A bed for one car stands over the tractor's cab on steel posts. The rear posts are slender, and they need a stiffener to carry the fore-and-aft load.

Each post is a 70 mm square steel tube, 1,482 mm from foot to head, leaning outward 21.8 degrees. Datum is the post's foot, on its centreline; measure up the post and to the rear. The foot stands on a steel beam, 100 mm wide, whose top runs from 50 mm ahead to 400 mm behind. A short cross tube lies over the head and carries the bed's runner, which passes outboard of the post. The cab wall is 240 mm ahead, so there is no room that way.

Worst is the bed's slide cylinder stalling against the trailer: 50 kN pushes the frame forward, half to each side, 1,376 mm above the beam. Braking pushes the same way, with less. Outdoors. Two a tractor, 120 a year.

One post's share is 25 kN. The plate leans with the post, so the lever is the post's own length, 1,482 mm, which makes 37 kN·m at the foot, far too much for a 70 mm tube. I add depth where there is room, behind the post: an 8 mm S355 plate, laser-cut, welded flat on the post's outer face and painted with the frame.

The foot is 390 mm long, from 15 mm ahead of the post's centreline to 375 behind, which just stays on the beam. There the stress is 37.1 million / 202,800 = 183 MPa with the tube's help left out, about half of the steel's 355 MPa yield. The moment falls towards the head, so the plate tapers to 215 mm. It ends 10 mm short of the head, clear of the cross tube.

Both loads push the frame forward, so the free rear edge is in tension and a thin plate won't buckle there. The lower edge starts 15 mm up the post. Because the post leans, that is where the plate meets the beam's top corner, and it can be welded along its whole foot.

The model, in CadQuery:

```python
"""Post web."""

from math import dist
import cadquery as cq

BACK_T = 8
CAB_RUNNER_Z = 2881
REAR_POST = [(380, 1470), (930, CAB_RUNNER_Z - 35)]  # (y, z)
POST_WEB_FOOT = 15  # up the post: there the web stands on the steel beam's top corner, and is welded to it from end to end

outline = [(-15, POST_WEB_FOOT), (375, POST_WEB_FOOT), (200, dist(*REAR_POST) - 10), (-15, dist(*REAR_POST) - 10)]
t = BACK_T

result = cq.Workplane("XZ").polyline(outline).close().extrude(t / 2, both=True)
```
